- Joins a vacuum gripper's carrier plate to a robot's tool flange, and sets the gripper's position each time it is fitted.
- Robot side: ISO 9409-1-80-6-M8. The flange is 100 mm across, with a 50 mm recess 6 mm deep and six M8 threads on an 80 mm circle. Midway between two threads, on the same circle, an 8 mm diamond pin stands 8 mm out. It is relieved toward the centre, so it only stops the adapter from turning.
- Gripper side: an aluminium plate, 9.5 mm thick, with a 32 mm centre hole and the same six screw positions. It is located by two 8 mm dowels on the 80 mm circle, one in line with the flange's pin and one opposite.
- The same six screws clamp plate, adapter and flange.
- Load: 50 kg in all, its own mass included; peak bending about 500 N m.
- One per robot, 1,000 robots a year.

Every gram here comes off the panel the robot can lift, so the piece is 6061-T6. It weighs about 0.55 kg, where steel would weigh 1.6. Across a 100 mm section, 500 N m is a light load for it.

It is a turned ring, 100 mm across to match the flange, with a 32 mm bore like the plate's. A spigot of 49.96 mm centres it in the 50 mm recess. The spigot is 5 mm long in a 6 mm recess, so the flat faces meet first.

Six 9 mm holes let the screws pass straight through. An 8 mm reamed hole, 10 mm deep, takes the flange's pin, and two more, 8 mm deep, hold the dowels for the plate.

One dowel lies in line with the pin, so their holes approach each other from both faces. With drill points they take up about 25 mm. A length of 30 mm keeps 5 mm of metal between them.

CAD program (CadQuery, mm):

```python
"""Tool adapter."""

import math
import cadquery as cq

PLAY = 0.04
CLEARANCE = {3: 3.4, 4: 4.5, 5: 5.5, 6: 6.6, 8: 9, 10: 11, 12: 13.5, 16: 18, 20: 22}
EDGE = 0.5

TOOL_PILOT = (50, 6)  # the recess in the robot's flange, ISO 9409-1-80-6-M8: diameter, depth
TOOL_DOWEL = (0, 40)
ADAPTER_L = 30
CARRIER_DOWELS = ((0, 40), (0, -40))


def reamed(d, depth):
    """A reamed hole down from the origin, with its drilled core and tip."""
    r, core, deep = d / 2, (d - 0.2) / 2, depth + 1
    return (
        cq.Workplane("XZ")
        .polyline([
            (0, -deep - core * math.tan(math.radians(31))),
            (core, -deep),
            (core, -depth),
            (r, -depth),
            (r, 0.1),
            (0, 0.1),
        ])
        .close()
        .revolve(360, (0, 0), (0, 1))
    )


pilot_r = (TOOL_PILOT[0] - PLAY) / 2
flange_r = 100 / 2
bore_r = 32 / 2
start = -5

# turned piece, with every edge chamfered
adapter = (
    cq.Workplane("XZ")
    .polyline([
        (pilot_r - EDGE, start),
        (pilot_r, start + EDGE),
        (pilot_r, 0),
        (flange_r - EDGE, 0),
        (flange_r, EDGE),
        (flange_r, ADAPTER_L - EDGE),
        (flange_r - EDGE, ADAPTER_L),
        (bore_r + EDGE, ADAPTER_L),
        (bore_r, ADAPTER_L - EDGE),
        (bore_r, start + EDGE),
        (bore_r + EDGE, start),
    ])
    .close()
    .revolve(360, (0, 0), (0, 1))
)

# screw holes
adapter = adapter.cut(
    cq.Workplane("XY", origin=(0, 0, -0.1))
    .polarArray(80 / 2, 0, 360, 6)
    .circle(CLEARANCE[8] / 2)
    .extrude(ADAPTER_L + 0.6)
)

# dowel hole
adapter = adapter.cut(
    reamed(8, 10).rotate((0, 0, 0), (1, 0, 0), 180).translate((*TOOL_DOWEL, 0))
)

# carrier dowel holes
for x, y in CARRIER_DOWELS:
    adapter = adapter.cut(reamed(8, 8).translate((x, y, ADAPTER_L)))

result = adapter
```
